Inside the channel of a latch lever, a push rod must be able to tilt as the lever moves, while a stack of disc springs presses on its support with 600 N. At the support the lever's webs are 10.5 mm apart inside and 20 mm over their outer faces, with 7 mm bores in line. The rod's 3 mm tail has to slide square through the support, midway between the webs, and the 8 mm discs need a flat face 2.8 mm from the bores' axis. A lock nut pulls on the opposite side when the lever is opened. The support may not creep sideways; it is used outdoors, 600 a year.

Tilting in two round bores makes this a cross pin. It is 6.96 mm in diameter for a running fit and 20.1 mm long, so M4 screws in its ends tighten on the pin and leave the webs free.

A spot face is milled at 2.8 mm from the axis. It is 8.5 mm long and about 4 mm across, so the 8 mm discs bear on it along the pin. A 3.1 mm hole through its middle guides the rod's tail. The far side stays round, because the lock nut only touches it when the lever pulls.

The M4 thread runs through, and 6 mm screws from each side stop short of the cross hole. That crossing is the weakest section and sits where the springs press, so the pin is 420 stainless steel, hardened after machining and then ground.

The model, in FreeCAD:

```python
"""Rod seat. Along z from 0. The springs bear on its spot face, and a screw in each end keeps it in the lever."""

import FreeCAD as App
import Part
from FreeCAD import Vector

M4 = 4
LEAD_IN = 0.4
RUNNING = 0.04  # taken off a pin that turns in a reamed hole
WEB_W = 20
LEVER_PIN_L = WEB_W + 0.1  # longer than the lever is wide over its webs: the screws tighten on the pin, and leave the webs free
SEAT_D, SEAT_FLAT, SEAT_SPOT_D, SEAT_HOLE_D = 7, 2.8, 8.5, 3.1
UP_Y = Vector(0, 1, 0)


def make_tapped_pin(d, length, thread):
    """A pin or post along z from 0, tapped in each end."""
    pin = Part.makeCylinder(d / 2, length)
    rims = [e for e in pin.Edges if isinstance(e.Curve, Part.Circle)]
    pin = pin.makeChamfer(LEAD_IN / 2, rims)
    return pin.cut(Part.makeCylinder(thread / 2, length))


seat = make_tapped_pin(SEAT_D - RUNNING, LEVER_PIN_L, M4)
spot = Part.makeCylinder(SEAT_SPOT_D / 2, SEAT_D, Vector(0, SEAT_FLAT, LEVER_PIN_L / 2), UP_Y)
hole = Part.makeCylinder(SEAT_HOLE_D / 2, 2 * SEAT_D, Vector(0, -SEAT_D, LEVER_PIN_L / 2), UP_Y)
seat = seat.cut(spot).cut(hole)

result = seat
Part.show(result)
```
